- Narrows the 200 mm service opening in a carrier's floor, through which a camera reads labels on the ground.
- The floor plate's underside is 25 mm above the ground. It has four M4 threads on a 216 mm circle round the opening, at 45 degrees to the vehicle's axes.
- The camera's ring light is centred over the opening, 70 mm across, with its lower face 57 mm above the ground. It must light a circle of 100 mm there without a shadow.
- Nothing, screw heads included, may hang lower than 20 mm above the ground.
- The plate comes off from below for cleaning the lens. It carries no load but may be scraped by debris.
- 600 a year.

Height rules here: 5 mm are available below the floor, and the screw heads need about half of them. A flat ring of 2 mm steel is therefore right. It leaves its underside at 23 mm and the heads of low button screws just above 20.

The inner hole follows from the light. A ray from the ring light's edge, at 35 mm radius, to the edge of the lit circle, at 50 mm, passes the plate's underside at 35 + 15 x 34/57 = 44 mm. A 90 mm hole just lets it by and closes the rest of the opening.

The outside is 230 mm, which covers the opening by 15 mm all round and leaves steel beyond the four 4.5 mm holes. I laser-cut it from S235, tumble it because it is handled from below, and zinc-plate it.

CAD program (build123d, mm):

```python
"""Camera plate."""

from math import cos, radians, sin
from build123d import *

CLEARANCE = {3: 3.4, 4: 4.5, 5: 5.5, 6: 6.6, 8: 9, 10: 11, 12: 13.5, 16: 17.5}  # ISO 273, medium
CAMERA_PLATE_CIRCLE = 216


def polar(radius, angle, centre=(0, 0)):
    return centre[0] + radius * cos(radians(angle)), centre[1] + radius * sin(radians(angle))


def circle_of(diameter, count, start=0):
    return [polar(diameter / 2, start + 360 * k / count) for k in range(count)]


def boss(diameter, z0, z1, points=((0, 0),), plane=Plane.XY, mode=Mode.ADD):
    add([Solid.make_cylinder(diameter / 2, z1 - z0, Plane(plane.from_local_coords((x, y, z0)), plane.x_dir, plane.z_dir)) for x, y in points], mode=mode)


def bore(diameter, z0, z1, points=((0, 0),), plane=Plane.XY):
    boss(diameter, z0, z1, points, plane, Mode.SUBTRACT)


with BuildPart() as part:
    boss(CAMERA_PLATE_CIRCLE + 14, 0, 2)
    bore(90, 0, 2)
    bore(CLEARANCE[4], 0, 2, circle_of(CAMERA_PLATE_CIRCLE, 4, 45))

result = part.part
```
